A toothed pulley, pressed on a hub's 28 mm seat between two 25 mm journals, needs a rim on the journal at each end, so that its belt can't walk off. Design that rim; we need 600 a year.

Datum: the pulley's end face. The ball bearing on the same journal starts 2.5 mm further out. Its inner ring is 32 mm in outside diameter and turns with the pulley; seal and outer ring stand still. The belt is 25 mm wide on a 26 mm pulley, and its back runs at 43.4 mm diameter. Pulley, rims and bearings are put together first, then slide as a set through a 47 mm bore. Speed is 920 rpm. The belt only leans on the rim lightly.

Two diameters bound the rim: it must rise past the belt's back at 43.4 mm and still pass a 47 mm bore. At 45 mm it stands 0.8 mm above the belt and leaves 1 mm all round in the bore.

The rim is 1.5 mm thick. A boss of 30 mm diameter fills the remaining 1 mm to the bearing. It is smaller than the 32 mm inner ring, so it touches only what turns with it and stays off the seal.

The bore is 25.1 mm, an easy slide on the journal, because pulley and bearing hold the part endways. A 0.5 mm chamfer at the rim leads the belt in, and another leads the part onto the journal. It is turned from 6061-T6 bar and anodised, as the belt's edge rubs on it.

The model, in OpenSCAD:

```openscad
// Pulley flange. z = 0 lies on the pulley's teeth; the boss meets the bearing's inner ring only.

$fn = 96;

lead_in = 0.5;
bearing_y = 15.5; // from the middle to a bearing's inner face
pulley_w = 26;
flange_d = 45;
flange_t = 1.5;
flange_boss = 30;
flange_bore = 25.1;

high = bearing_y - pulley_w / 2;

rotate_extrude()
    polygon([
        [flange_bore / 2 + lead_in, 0],
        [flange_d / 2 - lead_in, 0],
        [flange_d / 2, lead_in],
        [flange_d / 2, flange_t],
        [flange_boss / 2, flange_t],
        [flange_boss / 2, high],
        [flange_bore / 2, high],
        [flange_bore / 2, lead_in]
    ]);
```
